Between the elbow motor of a robot and its strain wave gear sits one adapter, which also fixes both to the outer arm. Datum: motor axis, motor face z = 0, z downward to the gear; mm.

- Motor: 60 square, pilot 50, four M5 screws on a 70 circle, shaft 14 x 30 with its own seal.
- Arm: bore 78, seat at z 7, eight M4 threads on an 87 circle; free diameter above the seat 100.
- Gear: fixed ring of 70 diameter with its face at z 20, twelve M3 threads on a 62 circle; an O-ring 53 x 1 lies in that face, inside the screws.
- The gear's grease must not reach the motor; an O-ring 50 x 1.5 is available.
- Peak torque 73 N m.
- The gear tolerates very little eccentricity to the motor shaft.
- 1,000 a year.

Everything here depends on three diameters running true to each other: the motor's pilot, the arm's spigot and the gear's seat. I turn the part from 6061-T6 and cut all three in one chucking.

The 97 mm rim is 7 mm thick, so its top lies level with the motor's face. Eight M4 screws at 43.5 mm radius share 73 N m, about 210 N each. The spigot runs 3 mm past the gear's face and forms a lip that centres the 70 mm ring.

The twelve gear screws enter from the motor's side. The motor overlaps them, so their heads sink 9 mm, which leaves 11 mm of metal under them. The motor's M5 threads are 11 mm deep.

The 50 mm bore takes the motor's pilot, and a groove round its mouth squeezes the O-ring by a fifth against the motor's face. The motor's shaft seal closes the way along the shaft, and the O-ring in the gear's face keeps grease out of the twelve screw holes.

CAD program (build123d, mm):

```python
"""J2 (elbow) flange, drawn at its height in the robot: z points up, the motor's face lies at z = 290 and the gear's at 270."""

import math
from dataclasses import dataclass
from build123d import *

def ring_of(radius, count, start=0.0, y=0.0):
    turns = [math.radians(start + 360 * k / count) for k in range(count)]
    return [(radius * math.cos(t), y + radius * math.sin(t)) for t in turns]


BASE_TOP = 198
PITCH = {3: 0.5, 4: 0.7, 5: 0.8, 6: 1.0}
CLEAR = {3: 3.4, 4: 4.5, 5: 5.5, 6: 6.6, 8: 9}
SLIP = 0.03
LEAD_IN = 0.5


@dataclass(frozen=True)
class Gear:
    """A hat-type strain wave gear with its crossed roller bearing; lengths run from the circular spline's mounting face."""
    ratio: int
    spline_d: float
    spline_t: float
    flex_d: float
    race_d: float
    outer_d: float
    length: float
    screw: int
    spline_circle: float
    outer_circle: float


@dataclass(frozen=True)
class Motor:
    """A flanged AC servo motor (IEC 60072 style face); the shaft stands on +z."""
    frame: float
    flange_t: float
    length: float
    encoder: float
    pilot: float
    circle: float
    screw: int
    shaft_d: float
    shaft: float


GEAR25 = Gear(80, 85, 12, 63, 88, 110, 37, 4, 76, 102)
GEAR20 = Gear(50, 70, 10, 51, 72, 90, 32, 3, 62, 84)
MOTOR60 = Motor(60, 8, 80, 22, 50, 70, 5, 14, 30)
MOTOR_SEAL = (50, 1.5)  # bore and cord of the O-ring round a large motor's pilot, which keeps the grease in
J1_GEAR_Z, J1_MOTOR_Z, J1_RIM = 213, 194, (124, 190, BASE_TOP)  # rim: diameter, from, to
J2_GEAR_Z, J2_MOTOR_Z, J2_RIM = 270, 290, (97, 283, 290)
J1_SPIGOT = 96
J2_SPIGOT = 78
GEAR_LIP = 3
J1_MOTOR_RECESS = 84


@dataclass(frozen=True)
class Holes:
    """Like holes in a face that looks along `up` and lies at `face`; places are the other two coordinates, in their order."""
    at: list
    up: str
    face: float
    d: float
    depth: float
    tap: bool = False
    ream: bool = False
    through: bool = False
    sink: tuple = (0, 0)  # a counterbore's diameter and depth

    @property
    def drill(self):
        return self.d - PITCH[self.d] if self.tap else self.d

    @property
    def drilled(self):
        return self.depth + (3 * PITCH[self.d] if self.tap and not self.through else 1 if self.ream and not self.through else 0)

    def places(self, sunk=0.0):
        """Each hole's mouth, `sunk` below the face, with z pointing out of it."""
        way = 1 if self.up[0] == "+" else -1
        level = self.face - way * sunk
        if self.up[1] == "Z":
            return [Pos(u, v, level) * Rot(X=90 - 90 * way) for u, v in self.at]
        if self.up[1] == "X":
            return [Pos(level, u, v) * Rot(Y=90 * way) for u, v in self.at]
        return [Pos(u, level, v) * Rot(X=-90 * way) for u, v in self.at]

    def seats(self):
        return self.places(self.sink[1])


def tapped(at, up, face, m, depth, through=False):
    return Holes(at, up, face, m, depth, tap=True, through=through)


def passing(at, up, face, m, depth, sunk=0):
    return Holes(at, up, face, CLEAR[m], depth, through=True, sink=({3: 6, 4: 7.5, 5: 9.5, 6: 11}[m], sunk) if sunk else (0, 0))


J2_RIM_SCREWS = passing(ring_of(43.5, 8, 22.5), "+Z", J2_RIM[2], 4, J2_RIM[2] - J2_RIM[1])
J2_SPLINE_SCREWS = passing(ring_of(GEAR20.spline_circle / 2, 12), "+Z", J2_MOTOR_Z, 3, J2_MOTOR_Z - J2_GEAR_Z, 9)
MOTOR60_SCREWS = ring_of(MOTOR60.circle / 2, 4, 45)
J2_FLANGE_HOLES = dict(rim=J2_RIM_SCREWS, spline=J2_SPLINE_SCREWS, motor=tapped(MOTOR60_SCREWS, "+Z", J2_MOTOR_Z, 5, 11))


def figure(*parts):
    """A face through corners (x, y), or (x, y, radius) if rounded; a list of three points is an arc, a longer one a spline."""
    edges, runs = [], [[Vector(*p[:2]) for p in (part if isinstance(part, list) else [part])] for part in parts]
    for run, following in zip(runs, runs[1:] + runs[:1]):
        if len(run) > 1:
            edges.append(Edge.make_three_point_arc(*run) if len(run) == 3 else Edge.make_spline(run))
        if (run[-1] - following[0]).length > 1e-6:
            edges.append(Edge.make_line(run[-1], following[0]))
    face = Face(Wire(edges))
    for x, y, radius in (p for p in parts if isinstance(p, tuple) and len(p) == 3):
        face = face.fillet_2d(radius, [face.vertices().sort_by_distance((x, y, 0))[0]])
    return face if face.normal_at().Z > 0 else -face


def turned(face, x=0, y=0, mode=Mode.ADD):
    """Revolves a half section (radius, z) about the upright at x, y."""
    return revolve(Pos(x, y) * (Plane.XZ * face), Axis((x, y, 0), (0, 0, 1)), mode=mode)


def section(*corners):
    """A half section of a turned piece from (diameter, z) corners; a third number chamfers that corner."""
    points, out = [Vector(p[0] / 2, p[1]) for p in corners], []
    for k, (p, corner) in enumerate(zip(points, corners)):
        ends = (points[k - 1], points[(k + 1) % len(points)]) if len(corner) > 2 else ()
        out += [p + (q - p).normalized() * corner[2] for q in ends] or [p]
    return figure(*[(p.X, p.Y) for p in out])


def seal_gland(size):
    """Outer diameter and depth of the face groove that squeezes an O-ring (bore, cord) by a fifth."""
    bore, cord = size
    return bore + 2.7 * cord, 0.8 * cord


def drill(*groups):
    """Cuts holes; a blind one ends in the drill's point."""
    for h in groups:
        (head, sunk), end = h.sink, -h.drilled - h.through
        corners = [(0, 0), (head, 0), (head, -sunk), (h.d, -sunk)] if sunk else [(0, 0), (h.d, 0)]
        if sunk >= h.depth:
            corners = [*corners[:3], (0, -sunk)]
        elif h.through:
            corners += [(h.d, end), (0, end)]
        else:
            corners += [(h.d, -h.depth), (h.drill, -h.depth)] * h.tap + [(h.drill, end), (0, end - h.drill * 0.3)]
        tool = Solid.revolve(Plane.XZ * section(*corners), 360, Axis.Z)
        add([place * tool for place in h.places()], mode=Mode.SUBTRACT)


def flange_section(name):
    """A motor flange from its motor's face (z = 0) to the lip that centres the circular spline."""
    gear, (rim, *levels), spigot, motor_z, gear_z = {"J1": (GEAR25, J1_RIM, J1_SPIGOT, J1_MOTOR_Z, J1_GEAR_Z), "J2": (GEAR20, J2_RIM, J2_SPIGOT, J2_MOTOR_Z, J2_GEAR_Z)}[name]
    way, c = (1 if name == "J1" else -1), LEAD_IN
    (back, front), face = sorted(way * (z - motor_z) for z in levels), way * (gear_z - motor_z)
    recess = [(J1_MOTOR_RECESS, 0), (J1_MOTOR_RECESS, back, c)] if back else []
    gland, deep = seal_gland(MOTOR_SEAL)
    return [(MOTOR60.pilot, deep), (gland, deep), (gland, 0), *recess, (rim, back, c), (rim, front), (spigot - SLIP, front), (spigot - SLIP, face + GEAR_LIP, c),
            (gear.spline_d, face + GEAR_LIP, c), (gear.spline_d, face), (MOTOR60.pilot, face)]


with BuildPart() as flange:
    turned(section(*[(d, J2_MOTOR_Z - z, *c) for d, z, *c in flange_section("J2")]))
    drill(*J2_FLANGE_HOLES.values())

result = flange.part
```
